In a robot finger's middle link a small servo board lies on one side of the core, and this piece shuts it in. Coordinates: root joint at x 0, far joint at x 29, y to the palm, heights from the core's face (mm).

- Board: underside at 1.3, top at 2.1. It is a disc of 7.5 radius round x 29, a neck y ±3.95, and a bay x 11.8 to 16.2, y −4.6 to 7.5. Under the disc's rim stand two ledges of the core, which reach out to 7.65 radius. A 0.4 thick foam pad, 6 across, must press on it at x 29, squeezed by 0.15.
- Solder joints stand 0.3 above the board at x 17.9 to 18.3, y ±1.4, and along the bay's edge at y −4.6.
- A lead 2.2 thick leaves at x 13.9 toward −y and needs gripping.
- Screw heads, 3 across, stand on the core at (9.3, 5.2) and (8.7, −6.3).
- M1.6 threads at x 18.5, y ±6.8.

The drum of the link before it, radius 8.5, turns at x 0. The far end is a drum of 8.5 radius, relieved at 41.5 degrees on the palm side. Height limit: 3.5.

Height is what everything competes for. I make the cover 3 mm thick and sink the board's room 2.35 mm, which gives the foam its 0.15 mm of squeeze and leaves a 0.65 mm skin. Over the solder joints local reliefs go 0.3 mm deeper. They clear the joints by 0.25 mm and leave 0.35 mm of metal, the thinnest place.

The lead's notch is 2.2 mm wide but only 1.9 mm deep, so closing the cover clamps the lead against the core. No separate clip is needed.

Round the two screw heads the cover is cut away in open notches, 0.2 mm clear, so those screws can be reached with the cover on. The upper notch leaves a 0.6 mm wall to the board's bay. At the root the edge is hollowed to 8.75 mm radius, 0.25 mm off the turning drum.

Milling from 7075 plate, in two set-ups, holds these thin floors. Clearance holes of 1.8 mm are enough, since this cover places none of the parts that turn under the board. Their 0.1 mm of play lets the room settle over the core's ledges, which it clears by 0.05 mm, and still leaves 0.1 mm to the drum, even with the cover twisted on its two screws.

The model, in CadQuery:

```python
"""Middle board cover. Z 0 is the link's middle plane, so the core's face, from which the brief counts heights, is at z 6.5."""

import math
import cadquery as cq

MIDDLE = 29
LINK_R = 8.5
LINK_GAP = 0.25
CORE_Z = 6.5
COVER_Z = 9.5
FORK_RELIEF, TAIL_RELIEF = 41.5, 38.5  # the flanks that meet when a joint is shut
CORNER_R = 1.6
COVER_SCREW = (10.5, 6.8)
TAIL_SCREWS = [(9.3, 5.2), (8.7, -6.3)]
TAIL_BACK = 5.5
PAD_Y = 9.8
JOINT_NOTCH = (2.2, 1.9)
MIDDLE_LEAD = 13.9
JOINT_MOTOR = (11, 14.4)
MOTOR_PINS = [(-3.3, -1.4), (-3.7, 0), (-3.3, 1.4)]
BOARD_ROOM_Z = 8.85
SOLDER_ROOM_Z = 9.15
SOLDER_ROOM_X, SOLDER_ROOM_R = 1.85, 1.05  # to each side of a lead, and round a motor's pin
ROOM_R, NECK_Y, LEAD_EDGE_Y = 7.7, 4.15, -4.6
MIDDLE_BAY = (11.6, 16.4)
METRIC = {1.6: (0.35, 1.8, 3, 1.6, 1.5), 2: (0.4, 2.2, 3.8, 2, 1.5), 2.5: (0.45, 2.7, 4.5, 2.5, 2), 3: (0.5, 3.4, 5.5, 3, 2.5)}
PAN_D, PAN_H = 2.4, 0.5  # the head of an M1.6 precision screw, JCIS 10-70


def polar(radius, angle):
    return radius * math.cos(math.radians(angle)), radius * math.sin(math.radians(angle))


def rod(x, radius, z0, z1):
    return cq.Workplane("XY", origin=(x, 0, z0)).circle(radius).extrude(z1 - z0)


def block(xs, ys, zs, radius=0):
    body = cq.Workplane("XY", origin=(xs[0], ys[0], zs[0])).box(xs[1] - xs[0], ys[1] - ys[0], zs[1] - zs[0], centered=False)
    return body.edges("|Z").fillet(radius) if radius else body


# A link from the side: a drum at the fork, relieved on the palm side so that the joint can shut
flank = LINK_R / math.tan(math.radians(FORK_RELIEF))
tail_flank = LINK_R / math.tan(math.radians(TAIL_RELIEF))
x, y = polar(LINK_R, FORK_RELIEF)
cover = (
    cq.Workplane("XY", origin=(0, 0, CORE_Z))
    .polyline([(0, 0), (TAIL_BACK, 0), (TAIL_BACK, -LINK_R), (MIDDLE, -LINK_R), (MIDDLE, 0), (MIDDLE - flank, LINK_R), (tail_flank, LINK_R)])
    .close()
    .extrude(COVER_Z - CORE_Z)
    .cut(rod(0, LINK_R + LINK_GAP, CORE_Z, COVER_Z))
    .union(rod(MIDDLE, LINK_R, CORE_Z, COVER_Z))
    .edges("|Z")
    .edges(cq.selectors.NearestToPointSelector((MIDDLE - x, y, (CORE_Z + COVER_Z) / 2)))
    .fillet(CORNER_R)
)

# open notches round the heads of the tail screws
for x, y in TAIL_SCREWS:
    x, y = x - 4.3, y + math.copysign(4.3, y)
    cover = cover.cut(block((x - 6, x + 6), (y - 6, y + 6), (CORE_Z, COVER_Z), 1.7))

# The pocket of a board cover
room_zs = (CORE_Z, BOARD_ROOM_Z)
room = (
    rod(MIDDLE, ROOM_R, *room_zs)
    .union(block((MIDDLE_BAY[1] - CORNER_R, MIDDLE), (-NECK_Y, NECK_Y), room_zs))
    .union(block(MIDDLE_BAY, (0.5 - ROOM_R, ROOM_R), room_zs, 1.1))
)
cover = cover.cut(room)

cover = (
    cover.faces(">Z")
    .workplane(origin=(0, 0, COVER_Z))
    .pushPoints([(MIDDLE - COVER_SCREW[0], side * COVER_SCREW[1]) for side in (1, -1)])
    .cboreHole(METRIC[1.6][1], PAN_D + 0.2, PAN_H)
)

# the notch clamps a lead against the core
wide, deep = JOINT_NOTCH
cover = cover.cut(block((MIDDLE_LEAD - wide / 2, MIDDLE_LEAD + wide / 2), (-PAD_Y, LEAD_EDGE_Y), (CORE_Z, CORE_Z + deep)))

# room over the solder joints of leads and motor pins, which are cropped and varnished
solder_zs = (BOARD_ROOM_Z, SOLDER_ROOM_Z)
motor_pins = [(MIDDLE - JOINT_MOTOR[1] - x, -y) for x, y in MOTOR_PINS]
pin_xs, pin_ys = [(min(at) - SOLDER_ROOM_R, max(at) + SOLDER_ROOM_R) for at in zip(*motor_pins)]
cover = cover.cut(
    block((MIDDLE_LEAD - SOLDER_ROOM_X, MIDDLE_LEAD + SOLDER_ROOM_X), (LEAD_EDGE_Y, LEAD_EDGE_Y + 2.2), solder_zs, SOLDER_ROOM_R)
).cut(block(pin_xs, pin_ys, solder_zs, SOLDER_ROOM_R))

result = cover
```
